Railway workshops mark each of their machine vises with their own inventory number. The vise needs a small plate for it, supplied unmarked.

It goes on a flat, upright side face of the steel housing. The free area is 96 mm long and 25 mm high. A ledge below the face stands out 7 mm and carries two hose connections, so the plate must not reach beyond the ledge. The housing wall behind is hardened in places, and no holes may be made in it.

Coolant runs over the plate, and operators wipe it with rags. It carries no load. Workshops engrave or stamp the number by hand before or after fitting. 300 a year.

With no holes allowed, the plate is glued on, and that favours a thin, light piece with no corners to lift. I use 0.5 mm aluminium 5052-H32, which resists coolant and is soft enough to engrave or stamp by hand.

At 26 × 14.5 mm it has room for a line or two of figures and leaves about 10 mm of the wall's height to spare, so it can be placed by eye. The corners are rounded to 6 mm: a rag does not catch on them, and peeling has no sharp point to start from. Standing out half a millimetre, it stays far behind the edge of the ledge.

The outline is cut by laser from flat sheet, with no bends and no holes. The face is left blank for the number.

The part in CadQuery (millimetres):

```python
"""Nameplate."""

import cadquery as cq

LABEL_L = 26
LABEL_H = 14.5
LABEL_R = 6
LABEL_T = 0.5

result = (
    cq.Workplane("XY")
    .rect(LABEL_L, LABEL_H)
    .extrude(LABEL_T)
    .edges("|Z")
    .fillet(LABEL_R)
)
```
